- Turns one rubber track of a pool robot; two per robot, 60,000 a year.
- Datum: wheel axis, and the track's inner edge (z 0, positive outboard).
- Track: 42 mm wide, band running at radius 44, inner teeth 3.5 mm high at a pitch of 8.5 mm, taken 2 mm into the band, at radius 46. 34 of them make a full turn.
- Pinion: 16 teeth, module 1.5, 20°, axis 24 mm from the wheel's, teeth from z −0.5 to 7.5.
- Bearing: a plain bush, 23 mm outside, 20 mm long under a 30 mm flange, held at its outboard end by a disc at z 30.3.
- Inboard thrust faces stand at z 8.2, near the axle.
- The fixed frame begins at z −3.2.
- Torque: 4 N m rated, 7 N m peak, at 33 rpm.
- Gritty, chlorinated water.

The pinion's axis is only 24 mm away, inside the track, so the gear goes inside the wheel: 48 internal teeth on a pitch radius of 36 mm, a ratio of 3. At 4 N m the tooth force is 4/0.036 = 111 N, and 194 N at the peak. Acetal runs on the pinion without grease, with 0.25 mm of backlash.

Outside, 34 gaps take the track's teeth. The band rests on the wheel's tooth tips at radius 44, and the track's teeth clear the drum by 0.2 mm. A flange of radius 47 keeps the track from walking inboard.

The web stands at z 8.5, just outboard of the gear, and runs on the thrust faces. Eight ribs join the drum to a hub with 3 mm walls round the bush. The mould parts at the flange, and one core cuts the gear.

CAD program (CadQuery, mm):

```python
"""Drive wheel."""

import math
import cadquery as cq

WALL, RIB, DRAFT = 2.5, 1.5, 0.6
CORNER_R = 1.3
SEAT_LAND = 5  # of a moulded seat is left without draft
PLAY = 0.3  # of wet running fits, wide enough to pass grit
UP = (0, 0, 1)
DOWN = (0, 0, -1)
TRACK_X, TRACK_W = 157.5, 42  # inner edge from the robot's middle, width
WHEEL_R = 44
WHEEL_COGS = 34
DRUM_R, FLANGE_R, FLANGE_T = 40.3, 47, 2
TOOTH_ROOT, TOOTH_TIP = 3.4, 2.6  # of the wheels
WEB_REAR = 8.5
MODULE = 1.5
RING_TEETH = 48
GEAR_W = 8
BACKLASH = 0.25
WHEEL_BUSH = (20, 23, 21.5, 30, 1.5)
STUB_END = TRACK_X + WEB_REAR + WHEEL_BUSH[2] + PLAY


def slope(degrees):
    return math.tan(math.radians(degrees))


def polar(r, degrees):
    return r * math.cos(math.radians(degrees)), r * math.sin(math.radians(degrees))


def ruled(low, high):
    """A straight loft, whose flat sides are true planes."""
    sides = zip(low, low[1:] + low[:1], high[1:] + high[:1], high)
    faces = [
        cq.Face.makeFromWires(cq.Wire.makePolygon(list(corners), close=True))
        for corners in (low, high, *sides)
    ]
    return cq.Workplane(obj=cq.Solid.makeSolid(cq.Shell.makeShell(faces)))


def peg(z, way, d, length, draft=DRAFT):
    """A round boss or core pin that narrows along its way."""
    return cq.Workplane(obj=cq.Solid.makeCone(
        d / 2, d / 2 - length * slope(draft), length, cq.Vector(0, 0, z), cq.Vector(*way)
    ))


def bush_seats(z0, z1, d, lead=0.8):
    """A cored hole for a bush at either end: a lead-in, draft, and a straight land at its far end."""
    r, land = d / 2, (z1 - z0) / 2 - SEAT_LAND
    mouth = r + (land - lead) * slope(DRAFT)
    return (
        cq.Workplane("XZ")
        .polyline([
            (0, z0), (mouth + lead, z0), (mouth, z0 + lead), (r, z0 + land),
            (r, z1 - land), (mouth, z1 - lead), (mouth + lead, z1), (0, z1),
        ])
        .close()
        .revolve(360, (0, 0), (0, 1))
    )


def drum():
    """The toothed outside of the wheel with its flange; z runs outboard from the track's inner edge, and a gap lies on +x."""
    def section(z, less):
        corners = []
        for k in range(WHEEL_COGS):
            turn = (k + 0.5) * 360 / WHEEL_COGS
            for r, half in (
                (DRUM_R, -TOOTH_ROOT / 2),
                (WHEEL_R - 0.04, -TOOTH_TIP / 2),
                (WHEEL_R - 0.04, TOOTH_TIP / 2),
                (DRUM_R, TOOTH_ROOT / 2),
            ):
                side = math.copysign(abs(half) - less, half)
                angle = turn + math.degrees(math.atan2(side, r - less))
                corners.append((*polar(math.hypot(r - less, side), angle), z))
        return corners

    toothed = ruled(section(-PLAY, 0), section(TRACK_W - 1, (TRACK_W - 0.7) * slope(DRAFT)))
    return toothed.union(peg(-PLAY, DOWN, 2 * FLANGE_R, FLANGE_T, 1))


def gear_outline(plane, teeth, low, high, thicker):
    """Involute teeth of 20 degrees from radius low to high, one of them on +x."""
    pitch = MODULE * teeth / 2
    base = pitch * math.cos(math.radians(20))

    def roll(r):
        a = math.acos(base / r)
        return math.tan(a) - a

    def at(r, side, turn):
        half = (math.pi * MODULE / 2 + thicker) / (2 * pitch) + roll(pitch) - roll(r)
        return polar(r, turn + side * math.degrees(half))

    middle = (low + high) / 2
    outline = plane.moveTo(*at(low, -1, 0))
    for k in range(teeth):
        turn = k * 360 / teeth
        outline = (
            outline
            .threePointArc(at(middle, -1, turn), at(high, -1, turn))
            .threePointArc(polar(high, turn), at(high, 1, turn))
            .threePointArc(at(middle, 1, turn), at(low, 1, turn))
            .threePointArc(polar(low, turn + 180 / teeth), at(low, -1, turn + 360 / teeth))
        )
    return outline.close()


pitch, hub_end = MODULE * RING_TEETH / 2, STUB_END - PLAY - WHEEL_BUSH[4] - TRACK_X
root = pitch + 1.25 * MODULE
web_top = WEB_REAR + WALL

# the drum, hollow on both sides of its web
room = peg(web_top, UP, 2 * (DRUM_R - WALL) - 1.2, TRACK_W, -DRAFT).faces("<Z").edges().fillet(CORNER_R)
wheel = drum().cut(room).cut(peg(WEB_REAR, DOWN, 2 * root, WEB_REAR + FLANGE_T + 1, -DRAFT))

# the ring gear
gear_plane = cq.Workplane("XY", origin=(0, 0, WEB_REAR - GEAR_W))
teeth = gear_outline(gear_plane, RING_TEETH, pitch - 0.7 * MODULE, root + 0.3, BACKLASH / 2).extrude(GEAR_W + 1)
ring = cq.Workplane("XY", origin=(0, 0, WEB_REAR - GEAR_W)).circle(root + 1).extrude(GEAR_W + 1).cut(teeth)
wheel = wheel.union(ring)

# the hub
hub_r = WHEEL_BUSH[1] / 2 + 3
wheel = wheel.union(peg(WEB_REAR + 1, UP, 2 * hub_r, hub_end - WEB_REAR - 1))
wheel = wheel.edges(cq.selectors.BoxSelector(
    (-hub_r - 0.5, -hub_r - 0.5, web_top - 0.1),
    (hub_r + 0.5, hub_r + 0.5, web_top + 0.1),
    boundingbox=True,
)).fillet(CORNER_R)

# ribs from the hub to the drum, RIB thick at their tips
rib_from, rib_to = WHEEL_BUSH[1] / 2 + 1.5, DRUM_R - 1.6
rib_h = hub_end - 1.5 - (WEB_REAR + 1)
ribs = (
    cq.Workplane("XY", origin=(0, 0, WEB_REAR + 1))
    .polarArray((rib_from + rib_to) / 2, 0, 360, 8)
    .rect(rib_to - rib_from, RIB + 2 * rib_h * slope(DRAFT))
    .extrude(rib_h, taper=DRAFT)
)
wheel = wheel.union(ribs).cut(bush_seats(WEB_REAR, hub_end, WHEEL_BUSH[1]))

result = wheel
```
